The fixed foot of a welding robot arm, 400 a year, bolts down with four M16 on a 270 mm square and two 10 mm dowels at radius 166 mm (55° and 235° from forward), and holds the slewing reducer's 130 mm output face at height 64 mm by nine M10 on a 104 mm circle (groups at 30°, 150° and 270°, spaced 32°) and an 8 mm dowel at 90°. It also seats a cable tube's 60 × 4 mm flange under that face, a cable box with a 216 × 124 mm gasket 182 mm behind the axis (six M4, 96 mm each side, at heights 24, 64 and 104 mm), whose leads pass to the tube, and a 25 mm stop pin 131 mm behind the axis, struck with 22 kN at height 127 mm. Inside the box, 161 mm behind the axis, the foot carries the leads' comb by two M5 (52 mm each side, at height 58 mm) and an M5 earth screw (48 mm to the right, at height 86 mm). A notch at the front of its rim marks zero with the turret's. Above turn the reducer's case, 184 mm across from height 70 and 222 from 96, with M10 screw heads on a 204 mm circle that hang down to 86, and the turret, 280 with its stop lug from 121 and wider from 152; the arm adds 1.2 kN m of swing and 2.5 of tilt.

The base has to carry tilt from a 104 mm screw circle out to a 270 mm square, with cables passing underneath. Grey iron, sand cast, suits that hollow shape, and its weight does no harm in a fixed foot.

- A deck 16 mm thick under the reducer stands 48 mm above the foot's underside. Leads enter below it through a window in the back.
- A drum about 315 mm across, with a wall of about 12 mm, joins deck and foot. Six ribs run out to the corners, because the M16 screws lie outside the drum.
- The foot is 324 mm square and 22 mm thick. Tilt over a corner adds about 2,500/0.382 = 6.5 kN to one screw, which an M16 bears easily.
- The pin's boss stops at height 76 mm, 20 mm below the turning case and 10 mm below the heads of its screws. The blow's lever is then 51 mm, or 1.1 kN m, which a 38 mm deep reamed seat takes.
- One foot dowel has a round hole and the other a slot, so that they do not fight.

Seats, foot and box face are milled.

The model, in FreeCAD:

```python
"""Base."""

import math
import FreeCAD as App
import Part
from FreeCAD import Vector

STOCK = 3  # left on a casting's faces for machining
LEAD = 0.6  # chamfer at the mouth of a seat
PITCH = {3: 0.5, 4: 0.7, 5: 0.8, 6: 1, 8: 1.25, 10: 1.5, 12: 1.75, 16: 2, 32: 1.5}
CORE = {3: 2.5, 4: 3.3, 5: 4.2, 6: 5, 8: 6.8, 10: 8.5, 12: 10.2, 16: 14, 32: 30.5}  # tap drills
DOWEL_PLAY = 0.03  # on the side that is lifted off a dowel
NOTCH_W, NOTCH_DEPTH = 6, 2  # an axis is at zero when its two notches are in line
CLEAR = {3: 3.4, 4: 4.5, 5: 5.5, 6: 6.6, 8: 9, 10: 11, 12: 13.5, 16: 18}
SIDES = {"X": App.Rotation(Vector(1, 1, 1), 120), "Z": App.Rotation()}


def sign(side):
    return 1 if side[0] == "+" else -1


def spot(side, level, at=(0, 0)):
    """The point at that level along the side's axis; at gives its other two coordinates, in the order x, y, z."""
    return Vector(level, at[0], at[1]) if side[1] == "X" else Vector(at[0], at[1], level)


def polar(r, angle, about=(0, 0)):
    return (about[0] + r * math.cos(math.radians(angle)), about[1] + r * math.sin(math.radians(angle)))


def ring(d, count, start=0, about=(0, 0)):
    return [polar(d / 2, start + 360 * k / count, about) for k in range(count)]


def turned(points, angle, about=(0, 0)):
    c, s = math.cos(math.radians(angle)), math.sin(math.radians(angle))
    return [(about[0] + u * c - v * s, about[1] + u * s + v * c) for u, v in points]


def corners(u0, v0, u1, v1):
    return [(u0, v0), (u1, v0), (u1, v1), (u0, v1)]


def outline(points, r=0):
    """A closed wire through (u, v) or (u, v, corner radius)."""
    bends = []
    for k, p in enumerate(points):
        corner = Vector(p[0], p[1], 0)
        radius = p[2] if len(p) > 2 else r
        if not radius:
            bends.append((corner, None, corner))
            continue
        before, after = points[k - 1], points[(k + 1) % len(points)]
        back = (Vector(before[0], before[1], 0) - corner).normalize()
        ahead = (Vector(after[0], after[1], 0) - corner).normalize()
        half = back.getAngle(ahead) / 2
        reach = radius / math.tan(half)
        middle = corner + (back + ahead).normalize() * (radius / math.sin(half) - radius)
        bends.append((corner + back * reach, middle, corner + ahead * reach))
    edges = []
    for k, (start, middle, end) in enumerate(bends):
        if middle is not None:
            edges.append(Part.Arc(start, middle, end).toShape())
        edges.append(Part.LineSegment(end, bends[(k + 1) % len(bends)][0]).toShape())
    return Part.Wire(edges)


def hull(a, ra, b, rb):
    """The wire that a belt round two circles makes."""
    way, spread = math.degrees(math.atan2(b[1] - a[1], b[0] - a[0])), math.degrees(math.acos((ra - rb) / math.dist(a, b)))
    p = [Vector(*polar(ra, way + t, a), 0) for t in (spread, 180, -spread)]
    q = [Vector(*polar(rb, way + t, b), 0) for t in (-spread, 0, spread)]
    return Part.Wire([Part.Arc(*p).toShape(), Part.LineSegment(p[2], q[0]).toShape(),
                      Part.Arc(*q).toShape(), Part.LineSegment(q[2], p[0]).toShape()])


def drawn(wire, side, level):
    """A wire drawn in the side's two coordinates, stood at that level."""
    wire = wire.copy()
    wire.Placement = App.Placement(spot(side, level), SIDES[side[1]])
    return wire


def rod(side, start, end, d, at=(0, 0), d_end=None):
    """A cylinder or cone along the side's axis, from one level to another."""
    foot, way, length = spot(side, start, at), spot(side, 1 if end > start else -1), abs(end - start)
    if d_end:
        return Part.makeCone(d / 2, d_end / 2, length, foot, way)
    return Part.makeCylinder(d / 2, length, foot, way)


def slab(wire, side, start, end):
    return Part.Face(drawn(wire, side, start)).extrude(spot(side, end - start))


def block(u0, v0, u1, v1, r):
    """A rounded rectangle as a profile for drafted."""
    return lambda inset: outline(corners(u0 + inset, v0 + inset, u1 - inset, v1 - inset), r - inset)


def drafted(profile, start, end, draft):
    """The profile drawn out along z from start to end, growing smaller by the draft. profile: gives the wire for an inset."""
    inset = abs(end - start) * math.tan(math.radians(draft))
    return Part.makeLoft([drawn(profile(0), "+Z", start), drawn(profile(inset), "+Z", end)], True, True)


def lathe(profile):
    """A solid of revolution about z, from (radius, level) or (radius, level, corner radius)."""
    face = Part.Face(outline(profile))
    face.rotate(Vector(0, 0, 0), Vector(1, 0, 0), 90)
    return face.revolve(Vector(0, 0, 0), Vector(0, 0, 1), 360)


def bore(side, top, floor, d, at=(0, 0), fit=False):
    """A round face or recess, cut from top to floor. fit: an H7 seat, with a lead-in."""
    mouth = [rod(side, top, top - sign(side) * LEAD, d + 2 * LEAD, at, d)] if fit else []
    return [rod(side, top, floor, d, at), *mouth]


def rim(side, top, floor, inner, outer, pad):
    """A ring-shaped face about z, on which a pad of that width stays standing on +x."""
    groove = rod(side, floor, top, outer).cut(rod(side, floor, top, inner))
    return [groove.cut(slab(outline(corners(0, -pad / 2, outer, pad / 2)), side, floor, top))]


def pocket(side, top, floor, points, r):
    """A flat or pocket inside these corners, which are rounded by r."""
    return [slab(outline(points, r), side, floor, top)]


def slots(side, top, floor, points, width, reach):
    """Round-ended slots about these points; reach: from the middle to an end's centre."""
    ends = [[(u + way * reach[0], v + way * reach[1]) for way in (-1, 1)] for u, v in points]
    return [slab(hull(a, width / 2, b, width / 2), side, floor, top) for a, b in ends]


def holes(side, top, points, d, depth, kind="drill", sink=()):
    """Holes that start at top. kind: drill, ream or tap (depth is the thread's). sink: a counterbore's diameter, and the level where it starts."""
    floor = top - sign(side) * depth
    steps = [(top, floor, d)]
    if kind == "tap":
        steps.append((floor, floor - sign(side) * 2.5 * PITCH[d], CORE[d]))
    if sink:
        steps.append((sink[1], top, sink[0]))
    return [rod(side, a, b, width, p) for p in points for a, b, width in steps]


def notch(side, top, floor, rim, angle, about=(0, 0)):
    """A zero notch in a wall that lies so far from about, at that angle."""
    return slots(side, top, floor, [polar(rim - NOTCH_DEPTH + NOTCH_W / 2 + 1, angle, about)], NOTCH_W, polar(1, angle))


def dowel_slot(side, face, d, depth, points, angle, reach=1):
    """Takes a dowel across its width only, so that the pilot or the first dowel alone does the centring."""
    return slots(side, face, face - sign(side) * depth, points, d + DOWEL_PLAY, polar(reach, angle))


THREE_THREES = tuple(a + b for a in (90, 210, 330) for b in (-32, 0, 32))
# the cycloidal reducer RV_50C
RV_LENGTH = 56
RV_CARRIER_D = 130
RV_CARRIER_CIRCLE = 104
RV_DOWEL_ANGLE = 270
PILOT = 4  # how far a carrier enters its link
DOWEL_D = 8
DOWEL_OUT = 5.5
PIN_D = 25

FOOT_W, FOOT_R, FOOT_T, FOOT_PITCH = 324, 36, 22, 270
DRUM_R, DRUM_H, DRUM_WALL = 155, 149, 8
RIB_GAP, RIB_H = 34, 136
BASE_BACK, BOSS_W, BOSS_H = -182, 216, 130  # the face that carries the connector box
J1_CASE_Z = 120  # the reducer's seat under the turret
J1_CARRIER_Z = J1_CASE_Z - RV_LENGTH
BASE_DECK_Z = 48  # underside of the deck that carries the reducer
J1_STOP_R = 131
PIN_BOSS_R, PIN_BOSS_Z, PIN_FOOT_Z = 30, (28, 76), 38  # the stop pin stands free above its boss, which lies 10 under the screw heads that turn over it
ZERO_PAD_W, ZERO_PAD_Z = 40, DRUM_H + 2  # stands up into the seam, at the front
TUBE_BORE = 40
TUBE_FLANGE_D = 60
TUBE_FLANGE_T = 4
COMB_X = -161  # the wall behind the connector box, which carries the cables' comb and the earth screw
FOOT_POINTS = corners(-FOOT_PITCH / 2, -FOOT_PITCH / 2, FOOT_PITCH / 2, FOOT_PITCH / 2)
FOOT_DOWEL_R, FOOT_DOWEL_ANGLE, FOOT_DOWEL = 166, 55, (10, 28, 10)  # diameter, length, and how far it stands out
FOOT_DOWELS = ring(2 * FOOT_DOWEL_R, 2, FOOT_DOWEL_ANGLE)
BOX_POINTS = [(y, z) for y in (-96, 96) for z in (24, 64, 104)]


def pin_boss(inset):
    return hull((-J1_STOP_R, 0), PIN_BOSS_R - inset, (-150, 0), PIN_BOSS_R + 2 - inset)


FOOT_HOLES = holes("+Z", FOOT_T + 3, FOOT_POINTS, CLEAR[16], FOOT_T + 3 + STOCK, sink=(32, FOOT_T + 9))
J1_CARRIER_HOLES = holes("-Z", BASE_DECK_Z, [polar(RV_CARRIER_CIRCLE / 2, -a) for a in THREE_THREES], CLEAR[10], 24)
J1_BUFFER_HOLE = holes("+Z", PIN_BOSS_Z[1], [(-J1_STOP_R, 0)], PIN_D, PIN_BOSS_Z[1] - PIN_FOOT_Z, "ream")
COMB_HOLES = holes("-X", COMB_X, [(y, 58) for y in (-52, 52)], 5, 11, "tap")
EARTH_THREAD = holes("-X", COMB_X, [(-48, 86)], 5, 11, "tap")
BOX_HOLES = holes("-X", BASE_BACK, BOX_POINTS, 4, 10, "tap")
DRAIN_HOLES = holes("+Z", 62, ring(236, 4, 45), 7, 16)
BASE_CUTS = [
    # foot
    pocket("-Z", -2 * STOCK, 0, corners(-212, -185, 185, 185), 41),
    # relief in the foot
    pocket("-Z", 0, 5, corners(120, -50, 190, 50), 10),
    # deck, from below
    bore("-Z", BASE_DECK_Z - STOCK - 1, BASE_DECK_Z, 160),
    J1_CARRIER_HOLES,
    # dowel hole
    holes("-Z", 0, FOOT_DOWELS[:1], FOOT_DOWEL[0] + DOWEL_PLAY, FOOT_DOWEL[2] + 2, "ream"),
    dowel_slot("-Z", 0, FOOT_DOWEL[0], FOOT_DOWEL[2] + 2, FOOT_DOWELS[1:], FOOT_DOWEL_ANGLE),
    # top
    bore("+Z", ZERO_PAD_Z + STOCK, ZERO_PAD_Z, 2 * DRUM_R + 10),
    rim("+Z", ZERO_PAD_Z, DRUM_H, 2 * (DRUM_R - DRUM_WALL) - 8, 2 * DRUM_R + 8, ZERO_PAD_W),
    notch("+Z", ZERO_PAD_Z, DRUM_H - 8, DRUM_R, 0),
    # deck
    bore("+Z", J1_CARRIER_Z + PILOT + STOCK, J1_CARRIER_Z + PILOT, 176),
    # carrier seat
    bore("+Z", J1_CARRIER_Z + PILOT, J1_CARRIER_Z, RV_CARRIER_D, fit=True),
    # tube seat
    bore("+Z", J1_CARRIER_Z, J1_CARRIER_Z - TUBE_FLANGE_T, TUBE_FLANGE_D, fit=True),
    # cable way
    bore("+Z", J1_CARRIER_Z - TUBE_FLANGE_T, BASE_DECK_Z - 1, TUBE_BORE + 2),
    dowel_slot("+Z", J1_CARRIER_Z, DOWEL_D, DOWEL_OUT + 1, [polar(RV_CARRIER_CIRCLE / 2, -RV_DOWEL_ANGLE)], RV_DOWEL_ANGLE),
    J1_BUFFER_HOLE, FOOT_HOLES,
    # box face
    pocket("-X", BASE_BACK - 8, BASE_BACK, corners(-135, -25, 135, 155), 41),
    # comb seat
    pocket("-X", COMB_X - 4, COMB_X, corners(-68, 11, 68, 98), 10),
    BOX_HOLES, COMB_HOLES, EARTH_THREAD,
]


def base_skin():
    """The drum on its foot, open at the top."""
    deck = J1_CARRIER_Z + PILOT + STOCK
    foot = drafted(block(-FOOT_W / 2, -FOOT_W / 2, FOOT_W / 2, FOOT_W / 2, FOOT_R), -STOCK, FOOT_T, 3)
    drum = rod("+Z", 10, ZERO_PAD_Z + STOCK, 2 * DRUM_R + 5.5, d_end=2 * DRUM_R)
    boss = drafted(block(BASE_BACK - 5.5, -BOSS_W / 2 - 2, -90, BOSS_W / 2 + 2, 8), -STOCK, BOSS_H, 1.2)
    skin = foot.fuse(drum).fuse(boss)
    skin = skin.fuse([rod("+Z", FOOT_T - 2, FOOT_T + 6, 42, p, 39) for p in FOOT_POINTS])
    ribs = [((135, 187, 9), 18), ((135, 172, 7.8), 55), ((135, 160, 6.2), RIB_H - 25), ((135, 150, 5.4), RIB_H)]  # reach, half width; height
    for corner, way in ((45, 1), (45, -1), (315, 1), (315, -1), (135, -1), (225, 1)):
        sections = [drawn(outline(turned(corners(u0, way * RIB_GAP - w, u1, way * RIB_GAP + w), corner), w - 1), "+Z", z)
                    for (u0, u1, w), z in ribs]
        skin = skin.fuse(Part.makeLoft(sections, True, False, False, 8))
    skin = skin.removeSplitter()
    well = lathe([(0, deck), (82, deck), (92, deck - 11, 4), (DRUM_R - DRUM_WALL - 2, deck - 11, 6), (DRUM_R - DRUM_WALL, DRUM_H + 10), (0, DRUM_H + 10)])
    return skin.cut(well.cut(drafted(pin_boss, 55, PIN_BOSS_Z[1], 3)))


def base_room():
    """The space under the deck and its window to the connector box."""
    room = lathe([(0, -STOCK - 2), (146, -STOCK - 2), (144, BASE_DECK_Z + 1, 8), (80, BASE_DECK_Z + 1, 4), (70, BASE_DECK_Z - STOCK), (0, BASE_DECK_Z - STOCK)])
    room = room.fuse(slab(outline(corners(-70, 10, 70, BASE_DECK_Z - 3), 10), "+X", BASE_BACK - 12, -110))
    room = room.cut(drafted(pin_boss, 55, PIN_BOSS_Z[0], 6))
    room = room.fuse(slab(outline(corners(-84, 10, 84, BOSS_H - 12), 10), "+X", BASE_BACK - 12, -163))
    return room.removeSplitter()


base = base_skin().cut(base_room())
for feature in [*BASE_CUTS, DRAIN_HOLES]:
    base = base.cut(feature)

result = base.removeSplitter()
Part.show(result)
```
